This gear wheel takes the drive from a motor's pinion to the hollow input sleeve of the reducer that turns a robot about its upright axis. A cable tube runs through the middle. Heights are from the sleeve's top face.

- Sleeve: 110 mm outside, 84 mm bore, standing 8 mm out of the reducer. Six M6 threads, 11 deep, on a 97 mm circle in its top face.
- Pinion: 23 teeth, module 2, 20°, axis 114 mm away, teeth from 5 below to 22 above the face.
- Cable tube: 73 mm outside, standing still relative to the turret while the wheel spins.
- Ceiling of the gear room: 26 mm up.
- Torque 260 N m at the peak, about 760 rpm, in grease.
- The wheel must run true to the sleeve and come off from above.
- Yearly need: 300.

With the pinion's pitch radius at 23 mm, 91 mm is left for the wheel, so it has 91 teeth and a tip diameter of 186 mm. The peak torque puts 260 / 0.091 = 2.9 kN on the teeth. A 22 mm face in case-hardened 16MnCr5 carries that, and it lies inside the pinion's 27 mm, so small height errors don't matter.

The blank is turned, hobbed and hardened. The teeth aren't ground; 0.05 mm is left off each for distortion. The seat is ground: a recess of 110.04 mm, 3 mm deep, that drops over the sleeve's end and centres the wheel.

Six M6 screws hold it by friction: 6 × 15 kN × 0.12 × 48.5 mm = 0.52 kN m, twice the peak. Their heads are sunk 7 mm, below the top face. The 82 mm bore leaves 4.5 mm round the cable tube.

The model, in build123d:

```python
"""J1 wheel. z counts up from the underside of the robot's base: the sleeve's top face lies at 338."""

import math
from dataclasses import dataclass
from build123d import *

STOCK = 3  # left on cast faces that are machined
LEAD_IN = 0.5
SEAL_LEAD_IN = (2.5, 20)  # depth and angle, in each bore that an O-ring is pushed into
PLAY = 0.04  # in a ground or bored hub, and of every pilot: H7/h6
GROOVE_DEPTH = 2
CLEAR = {3: 3.4, 4: 4.5, 5: 5.5, 6: 6.6, 8: 9, 10: 11, 12: 13.5, 16: 17.5, 20: 22}
COUNTERBORE = {3: 6.5, 4: 8, 5: 10, 6: 11, 8: 15, 10: 18, 12: 20, 16: 26}
DRILL_POINT = 140
MODULE, PRESSURE_ANGLE = 2, 20  # all gears
BACKLASH = 0.05  # off each tooth, for the quench: the teeth are hardened, but not ground


def sin(angle):
    return math.sin(math.radians(angle))


def cos(angle):
    return math.cos(math.radians(angle))


def tan(angle):
    return math.tan(math.radians(angle))


def polar(radius, angles):
    return [(radius * cos(a), radius * sin(a)) for a in angles]


def ring(diameter, count, start=0):
    return polar(diameter / 2, [start + 360 * k / count for k in range(count)])


def oblong(x0, x1, y0, y1, radius=0):
    return [(x0, y0, radius), (x1, y0, radius), (x1, y1, radius), (x0, y1, radius)]


@dataclass(frozen=True)
class Side:
    """A face of a piece, square to an axis. Points on it are (y, z), (x, z) or (x, y)."""
    way: str  # out of the metal
    level: float

    @property
    def normal(self):
        return Vector(*(int(self.way[0] + "1") * (axis == self.way[1]) for axis in "XYZ"))

    def point(self, at=(0, 0), out=0):
        place = list(at[:2])
        place.insert("XYZ".index(self.way[1]), self.level)
        return Vector(*place) + self.normal * out

    def place(self, at=(0, 0), out=0):
        return Plane(self.point(at, out), x_dir=(0, 1, 0) if self.way[1] == "X" else (1, 0, 0), z_dir=self.normal).location


def outline(points):
    """A sketch through corners (x, y) or (x, y, radius)."""
    area = sum(a[0] * b[1] - b[0] * a[1] for a, b in zip(points, [*points[1:], points[0]]))
    with BuildSketch() as sketch:
        Polygon(*(p[:2] for p in (points if area > 0 else points[::-1])), align=None)
        for x, y, *radius in points:
            if radius and radius[0]:
                fillet(sketch.vertices().sort_by_distance((x, y, 0))[0], radius[0])
    return sketch.sketch


def prism(points, side, height, taper=0):
    """The outline on that side, drawn out of it by height."""
    plane = {"X": Plane.YZ.offset(side.level), "Y": Plane.XZ.offset(-side.level), "Z": Plane.XY.offset(side.level)}[side.way[1]]
    with BuildPart() as part:
        extrude(plane * outline(points), amount=height, dir=side.normal, taper=taper)
    return part.part


def revolved(points, axis="Z", at=(0, 0)):
    """The half section (radius, length along the axis, corner radius), turned about an axis through at."""
    with BuildPart() as part:
        revolve(Plane.XZ * outline(points), axis=Axis.Z)
    return part.part.moved(Side("+" + axis, 0).place(at))


def seal_mouth(radius, level, inward):
    """The lead-in of a bore for an O-ring, from the face to the wall."""
    depth, angle = SEAL_LEAD_IN
    return [(radius + depth * tan(angle), level), (radius, level + inward * depth)]


def stepped(start, outside, inside=(), edge=LEAD_IN, sealed=None):
    """The half section of a turned piece from its steps (diameter, where it ends), chamfered on the outside and at the mouths.
    sealed: the end, +Z or -Z, at which an O-ring enters the bore."""
    def flank(steps):
        return [p for (d, end), begin in zip(steps, [start, *(e for _, e in steps)]) for p in ((d / 2, begin), (d / 2, end))]

    corners = flank(outside) + flank(inside or [(0, outside[-1][1])])[::-1]
    section = []
    for k, (a, b, c) in enumerate(zip([corners[-1], *corners], corners, [*corners[1:], corners[0]])):
        before, after = Vector(*b) - Vector(*a), Vector(*c) - Vector(*b)
        size = min(edge, 0.4 * before.length, 0.4 * after.length)
        if (sealed, k) == ("+Z", 2 * len(outside)):
            section += seal_mouth(*b, -1)
        elif (sealed, k) == ("-Z", len(corners) - 1):
            section += seal_mouth(*b, 1)[::-1]
        elif b[0] and before.cross(after).Z > 0 and size > 0.25 and (k <= 2 * len(outside) or k == len(corners) - 1):
            section += [tuple(Vector(*b) - before.normalized() * size)[:2], tuple(Vector(*b) + after.normalized() * size)[:2]]
        else:
            section.append(b)
    return section


@dataclass(frozen=True)
class Holes:
    """Drilled, tapped or reamed from a side. head: diameter and height of the counterbore above that side."""
    side: Side
    at: list
    d: float
    depth: float
    kind: str = "drill"
    head: tuple = None
    pitch: float = 0

    @property
    def drill(self):
        return {"drill": self.d, "ream": self.d - (0.2 if self.d <= 13 else 0.5), "tap": round(self.d - self.pitch + 0.01, 1)}[self.kind]

    @property
    def drill_depth(self):
        return self.depth + {"drill": 0, "ream": 2 if self.d > 3 else 0.6, "tap": 2 * self.pitch}[self.kind]

    def solids(self):
        r, core, deep = self.d / 2, self.drill / 2, self.drill_depth
        top = [(0, self.head[1]), (self.head[0] / 2, self.head[1]), (self.head[0] / 2, 0)] if self.head else [(0, 0)]
        step = [(r, -self.depth), (core, -self.depth)] if self.kind != "drill" else []
        hole = revolved([*top, (r, 0), *step, (core, -deep), (0, -deep - core / tan(DRILL_POINT / 2))])
        return [hole.moved(self.side.place(p)) for p in self.at]

    def places(self, out=0):
        return [self.side.place(p, out) for p in self.at]

    def threads(self):
        return [{"male": False, "d": self.d, "pitch": self.pitch, "from": self.side.point(p), "to": self.side.point(p, -self.depth)} for p in self.at]


def clearance(side, at, size, depth, sunk=0):
    return Holes(side, at, CLEAR[size], depth + 0.5, head=(COUNTERBORE[size], sunk) if sunk else None)


@dataclass(frozen=True)
class Bore:
    """A round seat that opens on a side. cored: the hole that is there before; fit: it locates something, and has a lead-in;
    sealed: an O-ring is pushed into it."""
    side: Side
    d: float
    depth: float
    cored: float = 0
    at: tuple = ((0, 0),)
    fit: bool = True
    sealed: bool = False

    def solids(self):
        r = self.d / 2
        mouth = seal_mouth(r, 0, -1) if self.sealed else [(r + LEAD_IN, 0), (r, -LEAD_IN)] if self.fit else [(r, 0)]
        seat = revolved([(0, 0), *mouth, (r, -self.depth), (0, -self.depth)])
        return [seat.moved(self.side.place(p)) for p in self.at]


@dataclass(frozen=True)
class Flat:
    """All that stands up to height above a side is milled away, inside an outline or a diameter, but for a spigot."""
    side: Side
    within: object
    height: float = STOCK
    at: tuple = ((0, 0),)
    spigot: float = 0
    cored: float = 0

    def solids(self):
        if isinstance(self.within, list):
            return [prism(self.within, self.side, self.height + 0.5)]
        r, inner, top = self.within / 2, self.spigot / 2, self.height
        tip = [(inner - LEAD_IN, top + 0.5), (inner - LEAD_IN, top), (inner, top - LEAD_IN)] if inner else [(0, top + 0.5)]
        room = revolved([(inner, 0), (r, 0), (r, top + 0.5), *tip])
        return [room.moved(self.side.place(p)) for p in self.at]


@dataclass(frozen=True)
class Pocket:
    """Milled down to a side, inside an outline."""
    side: Side
    within: list
    height: float

    def solids(self):
        return [prism(self.within, self.side, self.height + 0.5)]


@dataclass(frozen=True)
class Undercut:
    """A ring between two diameters that a disc cutter faces behind a flange."""
    side: Side
    between: tuple
    height: float

    def solids(self):
        return [revolved(oblong(self.between[0] / 2, self.between[1] / 2, 0, self.height + 2)).moved(self.side.place())]


@dataclass(frozen=True)
class Groove:
    """An O-ring's groove along a closed path; its floor is a side that looks up or down."""
    side: Side
    path: Wire
    width: float = 3.175

    def solids(self):
        band = Face(self.path.offset_2d(self.width / 2), [self.path.offset_2d(-self.width / 2)])
        with BuildPart() as room:
            extrude(band.moved(Pos(0, 0, self.side.level)), amount=GROOVE_DEPTH + 0.5, dir=self.side.normal)
        return [room.part]


def machined(blank, cuts):
    """The blank less its machined features."""
    with BuildPart() as part:
        add(blank)
        for kind in (Flat, Pocket, Undercut, Groove, Bore, Holes):
            if tools := [solid for cut in cuts.values() if isinstance(cut, kind) for solid in cut.solids()]:
                add(tools, mode=Mode.SUBTRACT)
    return part.part


J1_TEETH = (23, 91)


def involute(angle):
    return math.degrees(tan(angle)) - angle


def tooth_half_angle(teeth, radius, thickness=math.pi * MODULE / 2 - BACKLASH, module=MODULE, pressure=PRESSURE_ANGLE):
    """Half the angle that a tooth fills at that radius."""
    pitch_r = module * teeth / 2
    base_r = pitch_r * cos(pressure)
    return math.degrees(thickness / (2 * pitch_r)) + involute(pressure) - involute(math.degrees(math.acos(min(base_r / radius, 1))))


def tip_d(teeth):
    return MODULE * (teeth + 2)


def gap_cutters(teeth, radii, half_angle, span):
    """The gaps between teeth, of which the first lies on +x. radii: root, foot of the involute and tip."""
    root, foot, tip = radii
    flank = [polar(r, [180 / teeth - half_angle(r)])[0] for r in (root, foot, (foot + tip) / 2, tip)]
    with BuildSketch(Plane.XY.offset(span[0])) as gap:
        with BuildLine():
            for way in (1, -1):
                points = [(x, way * y) for x, y in flank]
                if foot > root:
                    Line(*points[:2])
                ThreePointArc(*points[1:])
                Polyline(points[3], (tip + 1, points[3][1]), (tip + 1, 0))
            Line(flank[0], (flank[0][0], -flank[0][1]))
        make_face()
    with BuildPart() as cutter:
        extrude(gap.sketch, amount=span[1] - span[0], dir=(0, 0, 1))
    return [cutter.part.rotate(Axis.Z, (k + 0.5) * 360 / teeth) for k in range(teeth)]


def tooth_gaps(teeth, span):
    pitch_r = MODULE * teeth / 2
    root = pitch_r - 1.25 * MODULE
    return gap_cutters(teeth, (root, max(root, pitch_r * cos(PRESSURE_ANGLE)), pitch_r + MODULE), lambda r: tooth_half_angle(teeth, r), span)


def make_spur_gear(section, teeth, span, *ways, cuts=None):
    """A turned blank less its tooth gaps, its keyway or spline, and its holes."""
    with BuildPart() as gear:
        add(revolved(section))
        add([*tooth_gaps(teeth, span), *ways], mode=Mode.SUBTRACT)
    return machined(gear.part, cuts or {})


J1_WHEEL_SPAN, J1_SLEEVE_D, J1_SLEEVE_TOP, J1_WHEEL_BOLTS = (335, 357), 110, 338, ring(97, 6)
J1_WHEEL_STEPS = (J1_WHEEL_SPAN[0], [(tip_d(J1_TEETH[1]), J1_WHEEL_SPAN[1])], [(J1_SLEEVE_D + PLAY, J1_SLEEVE_TOP), (82, J1_WHEEL_SPAN[1])])
J1_WHEEL_CUTS = {"screw holes": clearance(Side("+Z", J1_WHEEL_SPAN[1] - 7), J1_WHEEL_BOLTS, 6, 12, 7)}

result = make_spur_gear(stepped(*J1_WHEEL_STEPS), J1_TEETH[1], J1_WHEEL_SPAN, cuts=J1_WHEEL_CUTS)
```
